Pad the wrist end of a forearm cuff, so that neither the cuff nor its strap rubs the patient's skin.

The cuff is a hard half shell, 30 mm in inner radius, covering 188° of the arm. This straight part runs from 37 to 72 mm behind the wrist datum. After that the shell widens, and that zone is left bare. A strap 25 mm wide, centred at 57 mm, closes the rest of the circle under the arm. The arm is about 54 mm across here and differs a little from patient to patient.

Pressure is gentle: strap tension and the weight of the arm on a table. The pad is wiped with disinfectant after each patient and replaced when worn, by hospital staff. 100 a year plus spares.

Between a 54 mm arm and a 30 mm shell there are 3 mm, which sets the thickness. Closed-cell foam doesn't soak up disinfectant and wipes clean.

The strap must not touch skin either, so the liner goes round almost the whole arm, 345°, and not just under the shell. The 15° gap is about 7 mm wide and lets the ends move together or apart on thinner and thicker arms.

It covers only the straight part of the shell. So its flat shape is a plain strip, about 172 x 38 mm, that rolls up without creases. The 38 mm covers the strap's full width, and 3 mm stand out beyond the shell's front edge, so the hard edge can't press into the arm.

The strip is laser-cut from sheet, which needs no die at this number, and rolled in by hand. Peel-off adhesive holds it to the shell, so staff can replace it.

The model, in CadQuery:

```python
"""Cuff liner."""

import math

import cadquery as cq

ARM_R = 27
LINER_T = 3
LINER_GAP = 15
LINER_LAP = 3
REAR_ARM_R, FLARE = 35, (72, 98)  # the cuff widens with the forearm
SLEEVE_X, SLEEVE_L, SLEEVE_ANGLES = 37, 96, (-128, 60)  # a half shell, which springs open for a thicker arm
LINERS = {"Cuff liner": (SLEEVE_X - LINER_LAP, FLARE[0], ARM_R), "Rear cuff liner": (FLARE[1], SLEEVE_X + SLEEVE_L, REAR_ARM_R)}


def polar(radius, angle):
    return radius * math.cos(math.radians(angle)), radius * math.sin(math.radians(angle))


def sector(plane, inner, outer, start, end):
    middle = (start + end) / 2
    return (
        plane.moveTo(*polar(inner, start))
        .lineTo(*polar(outer, start))
        .threePointArc(polar(outer, middle), polar(outer, end))
        .lineTo(*polar(inner, end))
        .threePointArc(polar(inner, middle), polar(inner, start))
        .close()
    )


def arm_band(x, inner, outer, start, end):
    """A sector round the forearm, in its cross-section."""
    return sector(cq.Workplane("YZ", origin=(x, 0, 0)), inner, outer, 90 - end, 90 - start)


LINER_ANGLES = (SLEEVE_ANGLES[1] + LINER_GAP - 330, SLEEVE_ANGLES[1] + 30)
name = "Cuff liner"

start, end, radius = LINERS[name]
result = arm_band(start, radius, radius + LINER_T, *LINER_ANGLES).extrude(end - start)
```
